A worm gearbox with a hollow output drives two chains, one to the front wheel and one to the rear. Design the shaft that joins them. The datum is the outer end of the hollow output; plus is outward.

- Hollow output: outside 30, bore 18 with a keyway for a 6 mm key, from 0 to -78. Open at the far end, and within reach there.
- Two sprockets, each 21 long, hub 31, bore 18 with a 6 mm keyway, side by side from +5.2 to +47.2. Chains at +23.6 and +44.6, pitch circle 42.8.
- Everything must be held endways, and the sprockets must come off from outside.
- Torque 23 N m continuous, 45 N m peak. One chain may carry all of it.
- Inside a closed hull, with chain oil and some damp.
- 400 a year.

The bores fix the diameter at 18 mm, so I check it at the worst case. At 45 N m one chain pulls 45/0.0214 = 2.1 kN. On the outer sprocket, 44.6 mm from the gearbox, that makes 94 N m. In the undercut beside the collar, which leaves 17.6 mm, this is 175 MPa of bending, with 42 MPa of shear. Continuous torque gives half. C45 takes this, but mild steel would leave little for the notches.

A collar of 26 mm fills the 5.2 mm between gearbox and sprockets and locates both. Each end is tapped M8 and stops 0.5 mm short of what it carries, so a washer and screw pull the hollow output and the sprockets hard against the collar.

One key of 32 mm spans both sprockets, which also keeps their teeth in step. A second, the same size, sits in the gearbox. Both seats are 3.5 mm deep and in line, so they are milled in one clamping.

The shaft is turned, milled, ground on the seats and blackened.

Where a seat meets the collar, a grinding wheel can't reach into a sharp corner, and on the gearbox side such a corner would be a notch just where the bending is greatest. So each has an undercut 0.2 mm deep and 2 mm wide, with a radius of 0.6 mm. It is sunk 0.2 mm into the collar's face too; otherwise the radius would stand 0.4 mm above the seat and hold a sharp-edged bore off the collar. The undercut raises the bending from the 164 MPa of a full 18 mm to 175 MPa, which C45 still takes.

The part in build123d (millimetres):

```python
"""Output shaft, along z with outward as +z. The brief's datum, the outer end of the hollow output, lies at z = 109.5."""

import math
from build123d import *

HULL_Y = 175
FIT = 0.02
UCF_TOP = 35.8
UCF_RING_L = 34.1
RACE_L = 30
HOLDER_T = 10
RAIL_Y = 112
OUTER_Y = HULL_Y + HOLDER_T
COLLAR_Y = OUTER_Y + UCF_TOP
DRAW = 0.5  # a shaft ends this far inside what its end screw clamps
OUTPUT_KEY = (6, 6, 32, 3.5, 2.8)  # DIN 6885
END_THREAD, END_DRILL, END_CHAMFER, TAP_DRILL = 25, 30, 1, {3: 2.5, 6: 5, 8: 6.8, 10: 8.5}  # the shafts' ends
TOOTH_W = 5.3
DRIVE_L = 21
RACE_Y = COLLAR_Y - UCF_RING_L - RACE_L  # on the wheel's axle, a sleeve ends here and the axle's sprocket stands against it
FRONT_CHAIN_Y = RACE_Y - TOOTH_W / 2  # the outer chain: to the front wheel on the machine's right side, to the rear wheel on its left
REAR_CHAIN_Y = FRONT_CHAIN_Y - DRIVE_L
GEAR_FACE = 36.5
GEAR_HUB = 39
GEAR_BORE = 18
MOUNT_T = 5
GEAR_Y = RAIL_Y - MOUNT_T - GEAR_FACE
OUTPUT_SEAT_D = 18
OUTPUT_COLLAR_D = 26
UNDERCUT_R, UNDERCUT_DEEP, UNDERCUT_W, UNDERCUT_H = 0.6, 0.2, 2, 1.4  # radius, depth, width along the seat, height from its floor up the collar's face
OUTPUT_SEAT_Y = REAR_CHAIN_Y + TOOTH_W / 2 - DRIVE_L
OUTPUT_END_Y = FRONT_CHAIN_Y + TOOTH_W / 2
UP = (Align.CENTER, Align.CENTER, Align.MIN)
FLIP = Rot(180, 0, 0)


def tan(angle):
    return math.tan(math.radians(angle))


def turned(*profile):
    """A solid of revolution about z, from corners (radius, height)."""
    with BuildPart() as solid:
        with BuildSketch(Plane.XZ):
            Polygon(*profile, align=None)
        revolve(axis=Axis.Z)
    return solid.part


def key_seat(diameter, key, z):
    """The room for a parallel key whose middle lies at z."""
    with BuildPart() as seat:
        with BuildSketch(Plane.YZ.offset(diameter / 2 - key[3])):
            with Locations((0, z)):
                SlotOverall(key[2], key[0], rotation=90)
        extrude(amount=key[1])
    return seat.part


def shaft(steps, thread):
    """A stepped shaft from rows (diameter, from, to), with a chamfer and a tapped centre hole at both ends."""
    start, end, core = steps[0][1], steps[-1][2], TAP_DRILL[thread]
    with BuildPart() as part:
        for diameter, low, high in steps:
            with Locations((0, 0, low)):
                Cylinder(diameter / 2, high - low, align=UP)
        chamfer(part.edges().group_by(Axis.Z)[0] + part.edges().group_by(Axis.Z)[-1], END_CHAMFER)
        hole = turned((0, 0), (thread / 2 + END_CHAMFER, 0), (thread / 2, END_CHAMFER / tan(30)), (thread / 2, END_THREAD), (core / 2, END_THREAD), (core / 2, END_DRILL), (0, END_DRILL + core / 2 / tan(59)))
        with Locations(Pos(0, 0, start), Pos(0, 0, end) * FLIP):
            add(hole, mode=Mode.SUBTRACT)
    return part.part


OUTPUT_STEPS = ((GEAR_BORE - FIT, GEAR_Y - GEAR_HUB + DRAW, GEAR_Y + GEAR_HUB), (OUTPUT_COLLAR_D, GEAR_Y + GEAR_HUB, OUTPUT_SEAT_Y), (OUTPUT_SEAT_D - FIT, OUTPUT_SEAT_Y, OUTPUT_END_Y - DRAW))
OUTPUT_KEYS = ((GEAR_BORE, GEAR_Y + OUTPUT_KEY[2] / 2), (OUTPUT_SEAT_D, OUTPUT_SEAT_Y + DRIVE_L))

with BuildPart() as output:
    add(shaft(OUTPUT_STEPS, 8))
    for diameter, y in OUTPUT_KEYS:
        add(key_seat(diameter, OUTPUT_KEY, y), mode=Mode.SUBTRACT)
    with BuildSketch(Plane.XZ):  # the undercuts, sunk into seat and collar alike, so that a bore's sharp edge clears the radius
        for diameter, y, way in ((GEAR_BORE - FIT, GEAR_Y + GEAR_HUB, -1), (OUTPUT_SEAT_D - FIT, OUTPUT_SEAT_Y, 1)):
            with Locations((diameter / 2 - UNDERCUT_DEEP + UNDERCUT_H / 2, y + way * (UNDERCUT_W - UNDERCUT_DEEP) / 2)):
                RectangleRounded(UNDERCUT_H, UNDERCUT_W + UNDERCUT_DEEP, UNDERCUT_R)
    revolve(axis=Axis.Z, mode=Mode.SUBTRACT)

result = output.part
```
